- This plate shows the three positions of a rotary switch: I at the left, off at the top, II at the right. It must be readable against a black dial. All positions are from the shaft's axis.
- It lies in a recess in the dial, 60.4 mm wide and centred, from 3.7 mm below the axis to 30.2 mm above, 1.6 mm deep, with 1 mm corners.
- It stays in place for good, yet one of the dial's screws must be reachable past it once the handle is off. That screw sits in a 6 mm counterbore, 14.5 mm above the axis.
- The handle's round hub, 37 mm in diameter, turns 1 mm in front of the dial and should hide any opening.
- A pointer 8 mm wide turns with the hub. Its tip is 22.6 mm from the axis.
- No load beyond wiping and fingers. Dry cabinet with 690 V near by, so it must insulate and not feed a flame.
- 20,000 a year.

The screw's counterbore reaches 14.5 + 3 = 17.5 mm from the axis, and the hub covers 18.5 mm. A round opening of 17.8 mm radius fits between the two: the screw can be reached with the handle off, and the edge is hidden with it on. The opening runs out through the lower edge, so the face is an arch about 12 mm wide.

The outline is 60 by 33.5 mm, with 0.2 mm of play all round in the recess. At 1.2 mm thick it lies 0.4 mm below the dial's front, where fingers can't catch its edge. It is glued in, since it never has to come out.

The marks are grooves, 0.8 mm wide and 0.3 mm deep: one upright stroke at the left, two at the right and a 0 at the top. The strokes are 6.5 mm high. The side marks start 5.25 mm above the axis. The pointer covers only 4 mm there, so they stay in view when it points at them.

The top mark is a 0 because a single upright stroke reads as I: off would look the same as on, and someone could take a live circuit for a dead one. The 0 is a closed groove, 4 mm across and 6 mm high outside, centred 26 mm above the axis. It runs from 23 to 29 mm, clear of the pointer's tip at 22.6 mm and 1 mm inside the upper edge.

Grey ABS of grade V0 is moulded in its colour, insulates and puts itself out. The grooves come from the mould, so there is no print to wear off.

CAD program (OpenSCAD, mm):

```openscad
// Dial face.

$fn = 96;

DIAL_FACE_HALF = 30;
DIAL_FACE_LOW = -3.5;
DIAL_FACE_T = 1.2;
TICKS = [[-21.5, 8.5], [20.3, 8.5], [22.7, 8.5]];
ZERO_Y = 26;
DIAL_FACE_HOLE = 35.6;

eps = 0.01;

// A rectangle between two corners, rounded by r.
module span(x0, x1, y0, y1, r = 0) {
    offset(r = r)
        offset(delta = -r)
            translate([x0, y0])
                square([x1 - x0, y1 - y0]);
}

// An upright slot with round ends, centred.
module slot(w, h) {
    hull()
        for (s = [-1, 1])
            translate([0, s * (h - w) / 2])
                circle(d = w);
}

module face() {
    difference() {
        linear_extrude(DIAL_FACE_T)
            difference() {
                span(-DIAL_FACE_HALF, DIAL_FACE_HALF, DIAL_FACE_LOW, DIAL_FACE_HALF, 1);
                circle(d = DIAL_FACE_HOLE, $fn = 192);
            }

        // ticks of I and II
        for (p = TICKS)
            translate([p[0], p[1], DIAL_FACE_T - 0.3])
                linear_extrude(0.3 + eps)
                    square([0.8, 6.5], center = true);

        // a 0 for off, since a single tick would read as I
        translate([0, ZERO_Y, DIAL_FACE_T - 0.3])
            linear_extrude(0.3 + eps)
                difference() {
                    slot(4, 6);
                    slot(4 - 2 * 0.8, 6 - 2 * 0.8);
                }
    }
}

face();
```
